A rotary table's platter is locked by two hand clamps, and each clamp's bolt is turned by a lever. Distances are from the bolt's axis.

- Bolt head: 16 mm across, with an M8 thread right through it crosswise. The lever seats on a flat at 6 mm, at the bottom of an 11 mm counterbore.
- The hand pushes with 100 N at 65 mm to lock the platter; 150 N there must do no damage.
- The lever swings parallel to the platter's face. The clamp block lies 8.5 mm below the lever's centre line, and work may overhang 12.5 mm above it.
- It is used many times a day with oily hands, among chips.
- Each table has two, so 3,000 are made a year.

Bending where the lever enters the bolt decides the material. The thread ends there in a groove of 6.1 mm diameter, and 150 N x 60.5 mm / 22.6 mm³ gives about 400 MPa. Quenched and tempered 42CrMo4 bar yields well above that. The groove is 3 mm wide with 1 mm round corners, because a sharp corner at the most stressed section would start a crack.

The stud is M8 and 9 mm long. Above it the lever starts at 10.5 mm, which fits the 11 mm counterbore, and widens over 18 mm to a 13 mm grip. That thickness leaves 2 mm over the clamp block and 6 mm under overhanging work. The lever reaches 72 mm from the bolt's axis, so a hand pushing at 65 mm is still on the grip.

It is round throughout and turned from bar in one piece, with a chamfered end, then satin chromed against rust.

CAD program (FreeCAD, mm):

```python
"""Clamp lever. Z runs outward along it from the shoulder, which seats 6 mm from the bolt's axis."""

import math

import FreeCAD as App
import Part
from FreeCAD import Vector

PITCH = {4: 0.7, 5: 0.8, 6: 1, 8: 1.25, 10: 1.5, 15: 1, 30: 1.5}
UNDERCUT = 3
UNDERCUT_R = 1
LEVER_D, LEVER_NECK, LEVER_L, LEVER_CONE, LEVER_STUD = 13, 10.5, 66, 18, 9


def step(d, z0, z1, c0=0, c1=0):
    """One diameter of a turned outline, with its chamfers (negative in a bore)."""
    return [(d - 2 * c0, z0)] * bool(c0) + [(d, z0 + abs(c0)), (d, z1 - abs(c1))] + [(d - 2 * c1, z1)] * bool(c1)


def turned(outside):
    """Revolves what lies between the axis and an outline of (diameter, z), with z rising."""
    outline = [(0, outside[0][1])] + outside + [(0, outside[-1][1])]
    points = [Vector(d / 2, 0, z) for d, z in outline]
    section = Part.Face(Part.makePolygon(points + points[:1]))
    return section.revolve(Vector(0, 0, 0), Vector(0, 0, 1), 360)


def relief(m):
    """Diameter and width of the groove that a thread ends in."""
    return m - 1.5 * PITCH[m], 2 * PITCH[m]


def undercut(shape, floor, z):
    """Cuts a groove with round corners, centred on z."""
    r = UNDERCUT_R
    x0, x1 = floor / 2, floor / 2 + 4 * r
    z0, z1 = z - UNDERCUT / 2, z + UNDERCUT / 2
    k = r * (1 - math.sqrt(0.5))

    low_out, low_in = Vector(x1, 0, z0), Vector(x0 + r, 0, z0)
    floor_low, floor_high = Vector(x0, 0, z0 + r), Vector(x0, 0, z1 - r)
    high_in, high_out = Vector(x0 + r, 0, z1), Vector(x1, 0, z1)
    section = Part.Face(Part.Wire([
        Part.LineSegment(low_out, low_in).toShape(),
        Part.Arc(low_in, Vector(x0 + k, 0, z0 + k), floor_low).toShape(),
        Part.LineSegment(floor_low, floor_high).toShape(),
        Part.Arc(floor_high, Vector(x0 + k, 0, z1 - k), high_in).toShape(),
        Part.LineSegment(high_in, high_out).toShape(),
        Part.LineSegment(high_out, low_out).toShape(),
    ]))
    groove = section.revolve(Vector(0, 0, 0), Vector(0, 0, 1), 360)
    return shape.cut(groove).removeSplitter()


def lever_neck(m):
    """A lever bends most at its thread's relief, so that is an undercut."""
    return relief(m)[0], -UNDERCUT / 2


LEVER = step(8, -LEVER_STUD, 0, 1) + [(LEVER_NECK, 0)] + step(LEVER_D, LEVER_CONE, LEVER_L, 0, 0.8)

lever = turned(LEVER)
lever = undercut(lever, *lever_neck(8))

result = lever
Part.show(result)
```
